This plate joins a robot arm's base to the force sensor below it, and passes on up to 217 N m of tilt and 137 N m of twist in normal work. With z = 0 on the top of the sensor's 56 mm steel boss, on the arm's vertical axis, the boss has six M8 threads on a 38 mm circle (the first on +x) and a 5 mm pin, standing 8 mm high, at radius 22.5 mm and 30°; a fixed rim round it lies at z = -3 and must stay 1 mm clear, bridged only by a soft foam ring. The base above has a 190 mm square flange with 14 mm corners, four M10 bolts from above on a 165 mm square and two 6 mm dowels at x = 60, y = ±84, may sit no higher than z = 18, and has loose cables lying on the plate's middle; 800 plates are needed a year.

The plate must be flat, stiff and threaded, so it is S355, cut by plasma to the base's outline, then milled, drilled and painted with its seats masked.

Its 17 mm thickness is a stack: a 2 mm recess that centres on the boss, 6 mm under the M8 heads, and 9 mm of counterbore that sinks the 8 mm heads below the cables. Its underside then lies at z = -2, 1 mm over the rim.

Strength follows easily. Tilt across a diagonal is worst: 217 / 0.233 = 930 N on one corner bolt. At the boss's edge, 88.7 mm inboard, that gives 82 N m. Even if only a 56 mm wide strip carries it, the stress is 31 MPa.

The M10 holes are tapped right through. The dowel holes are reamed 8 mm deep from above, and the boss's pin hole 9 mm from the recess. A 0.3 mm chamfer breaks the outer edges, which hands meet.

CAD program (build123d, mm):

```python
"""Sensor plate. Here z = 0 is its underside, 2 mm below the top of the sensor's boss."""

import math
from typing import NamedTuple
from build123d import *

class Bolts(NamedTuple):
    """A bolt circle: how many, on what diameter, which metric thread, and the first one's angle."""
    count: int
    pcd: float
    m: int
    start: float = 0

    def spots(self, centre=(0, 0)):
        return [polar(self.pcd / 2, self.start + 360 * k / self.count, centre) for k in range(self.count)]


class Cut(NamedTuple):
    """A machined feature. The tool comes from the side `way` and works from `top` to `bottom`, both measured along that axis."""
    kind: str  # face, pocket, slot (an arc), sink, bore (H7) or opening (milled), both with a lead-in, line (H7, bored through another bore), back (back-faced through a bore), drill, dimple, countersink, ream or tap
    name: str
    way: str
    spots: list
    top: float
    bottom: float
    size: object  # a diameter; or (length, width, corner radius); or a slot's (radius, width, first and last angle)
    island: float = 0  # the diameter that a sink or a bore leaves standing in its middle


def polar(r, angle, centre=(0, 0)):
    return centre[0] + r * math.cos(math.radians(angle)), centre[1] + r * math.sin(math.radians(angle))


def grid(us, vs):
    return [(u, v) for u in us for v in vs]


PEDESTAL = 90
LEAD = 0.5
GASKET_GAP = 1
EDGE_BREAK = 0.3  # on cut edges that a hand meets
PITCH = {3: 0.5, 4: 0.7, 5: 0.8, 6: 1, 8: 1.25, 9.7: 0.907, 10: 1.5, 12: 1.5, 16: 1.5}
CLEAR = {3: 3.4, 4: 4.5, 5: 5.5, 6: 6.6, 8: 9, 10: 11}
SINK = {3: 6, 4: 8, 5: 9.5, 6: 11, 8: 14}
MIDDLE = [(0, 0)]
PLATE, PLATE_CORNER, ANCHORS = 190, 14, grid((-82.5, 82.5), (-82.5, 82.5))
FOOT_TOP = 72
SENSOR_GAP = GASKET_GAP
FLEXURE_HUB = 56
FLEXURE_SEAT = 15
FLEXURE_HEIGHT = 60
HUB_BOLTS = Bolts(6, 38, 8)
HUB_DOWEL_AT = polar(22.5, 30)
HUB_DOWEL = (5, 16)
BASE_DOWELS, DOWEL = [(60, -84), (60, 84)], (6, 16)
PLANES = {"X": Plane.YZ, "Y": Plane.XZ, "Z": Plane.XY}


def sign(way):
    return 1 if way[0] == "+" else -1


def point(axis, at, spot):
    """The point at `at` along an axis; spot gives its two other coordinates."""
    u, v = spot
    return Vector({"X": (at, u, v), "Y": (u, at, v), "Z": (u, v, at)}[axis[-1]])


def on(way, at, spots=MIDDLE):
    """Places on a face that looks toward `way`."""
    return [Plane(point(way, at, spot), PLANES[way[1]].x_dir, point(way, sign(way), (0, 0))).location for spot in spots]


def outline(corners):
    """A polygon; a third number rounds that corner."""
    bends = []
    for before, corner, after in zip(corners[-1:] + corners[:-1], corners, corners[1:] + corners[:1]):
        r, here = corner[2] if len(corner) > 2 else 0, Vector(*corner[:2])
        u, v = ((Vector(*p[:2]) - here).normalized() for p in (before, after))
        half = math.radians(u.get_angle(v)) / 2
        bends.append((here + u * r / math.tan(half), here + (u + v).normalized() * (r / math.sin(half) - r), here + v * r / math.tan(half)))
    edges = []
    for bend, following in zip(bends, bends[1:] + bends[:1]):
        if bend[0] != bend[2]:
            edges.append(Edge.make_three_point_arc(*bend))
        edges.append(Edge.make_line(bend[2], following[0]))
    return Wire(edges)


def oblong(centre, length, width, r=0):
    if 2 * r in (length, width):
        return lozenge([(centre[0] + way * (length / 2 - r), centre[1] + way * (width / 2 - r), r) for way in (1, -1)])
    return outline([(centre[0] + u * length / 2, centre[1] + v * width / 2, r) for u, v in ((-1, -1), (1, -1), (1, 1), (-1, 1))])


def lozenge(circles, inset=0):
    """The outline of a band round two circles."""
    (p, r), (q, s) = ((Vector(x, z), radius - inset) for x, z, radius in circles)
    along, lean = (q - p).normalized(), (r - s) / (q - p).length
    left, right = (along * lean + Vector(-along.Y, along.X) * way * math.sqrt(1 - lean**2) for way in (1, -1))
    return Wire([Edge.make_three_point_arc(p + left * r, p - along * r, p + right * r), Edge.make_line(p + right * r, q + right * s),
                 Edge.make_three_point_arc(q + right * s, q + along * s, q + left * s), Edge.make_line(q + left * s, p + left * r)])


def arc_slot(centre, r, width, first, last):
    """The outline of a round-ended slot along an arc."""
    outer, inner = ([polar(r + way * width / 2, angle, centre) for angle in (first, (first + last) / 2, last)] for way in (1, -1))
    tips = [polar(width / 2, angle + way * 90, polar(r, angle, centre)) for angle, way in ((first, -1), (last, 1))]
    return Wire([Edge.make_three_point_arc(*ends) for ends in (outer, (outer[2], tips[1], inner[2]), inner[::-1], (inner[0], tips[0], outer[0]))])


def slab(wire, axis, start, end, taper=0):
    """An outline extruded along an axis from start to end, drawing in by the taper."""
    profile = Face(wire)
    with BuildPart() as body:
        extrude(profile if profile.normal_at().Z > 0 else -profile, abs(end - start), taper=taper)
    forward = PLANES[axis].z_dir.dot(point(axis, end - start, (0, 0))) > 0
    return Pos(point(axis, start, (0, 0))) * (PLANES[axis] * (body.solid() if forward else body.solid().mirror(Plane.XY)))


def half_section(corners):
    """The section of a turned piece from (diameter, z) corners; a third number chamfers that corner."""
    return Plane.XZ * Face(Wire.make_polygon([(d / 2, z) for d, z in chamfered(corners)]))


def chamfered(corners):
    points = []
    for before, corner, after in zip(corners[-1:] + corners[:-1], corners, corners[1:] + corners[:1]):
        here = Vector(corner[0] / 2, corner[1])
        ends = [here + (Vector(p[0] / 2, p[1]) - here).normalized() * corner[2] for p in (before, after)] if len(corner) > 2 else [here]
        points += [(2 * p.X, p.Y) for p in ends]
    return points


def drilled_past(cut):
    """How much deeper than its thread or its reamed length a hole is drilled."""
    return {"tap": 3 * PITCH.get(cut.size, 1), "ream": 2}.get(cut.kind, 0)


def drill_size(cut):
    return {"tap": round(cut.size - PITCH.get(cut.size, 1), 2), "ream": cut.size - 0.2}.get(cut.kind, cut.size)


def cutter(cut):
    """The room that a round feature takes, hanging below z = 0."""
    d, depth = cut.size, abs(cut.top - cut.bottom)
    if cut.kind in ("tap", "ream"):
        core, floor = drill_size(cut), -depth - drilled_past(cut)
        corners = [(0, 1), (d, 1), (d, -depth), (core, -depth), (core, floor), (0, floor - 0.3 * core)]
    elif cut.kind in ("bore", "opening"):
        corners = [(cut.island, 1), (d + 2 * LEAD, 1), (d + 2 * LEAD, 0), (d, -LEAD), (d, -depth), (cut.island, -depth)]
    elif cut.kind == "dimple":
        corners = [(0, 1), (d, 1), (d, -depth), (0, -depth - 0.3 * d)]
    elif cut.kind == "countersink":
        corners = [(0, 0), (d, 0), (0, -d / 2)]
    else:
        corners = [(cut.island, 0), (d, 0), (d, -depth), (cut.island, -depth)]
    return Solid.revolve(half_section(corners), 360, Axis.Z)


def machine(cuts):
    """Takes machined features off the piece that is being built: faces first, then seats and bores, then holes."""
    for kinds in (("face", "back"), ("pocket", "slot", "sink", "countersink"), ("bore", "opening", "line"), ("drill", "dimple", "ream", "tap")):
        rooms = []
        for cut in (cut for cut in cuts if cut.kind in kinds):
            if cut.kind in ("face", "pocket"):
                rooms += [slab(oblong(spot, *cut.size), cut.way[1], cut.top, cut.bottom) for spot in cut.spots]
            elif cut.kind == "slot":
                rooms += [slab(arc_slot(spot, *cut.size), cut.way[1], cut.top, cut.bottom) for spot in cut.spots]
            else:
                rooms += [place * cutter(cut) for place in on(cut.way, cut.top, cut.spots)]
        if rooms:
            add(rooms, mode=Mode.SUBTRACT)


def cleared(name, way, bolts, top, bottom, centre=(0, 0)):
    return Cut("drill", name, way, bolts.spots(centre), top, bottom, CLEAR[bolts.m])


def sunk(name, way, bolts, top, bottom, centre=(0, 0)):
    return Cut("sink", name, way, bolts.spots(centre), top, bottom, SINK[bolts.m])


PLATE_THICK = PEDESTAL - FOOT_TOP - SENSOR_GAP
HUB_RECESS = FLEXURE_SEAT + FLEXURE_HEIGHT - FOOT_TOP - SENSOR_GAP
SENSOR_PLATE_CUTS = [
    Cut("bore", "hub pilot", "-Z", MIDDLE, 0, HUB_RECESS, FLEXURE_HUB),
    sunk("hub screw seats", "+Z", HUB_BOLTS, PLATE_THICK, PLATE_THICK - 9),
    cleared("hub screws", "+Z", HUB_BOLTS, PLATE_THICK - 9, 0),
    Cut("tap", "base bolts", "+Z", ANCHORS, PLATE_THICK, -1, 10),
    Cut("ream", "dowels", "+Z", BASE_DOWELS, PLATE_THICK, PLATE_THICK - DOWEL[1] / 2, DOWEL[0]),
    Cut("ream", "hub dowel", "-Z", [HUB_DOWEL_AT], HUB_RECESS, HUB_RECESS + HUB_DOWEL[1] / 2 + 1, HUB_DOWEL[0]),
]

with BuildPart() as plate:
    with BuildSketch():
        RectangleRounded(PLATE, PLATE, PLATE_CORNER)
    extrude(amount=PLATE_THICK)
    chamfer(plate.edges().filter_by(Plane.XY), EDGE_BREAK)
    machine(SENSOR_PLATE_CUTS)

result = plate.part
```
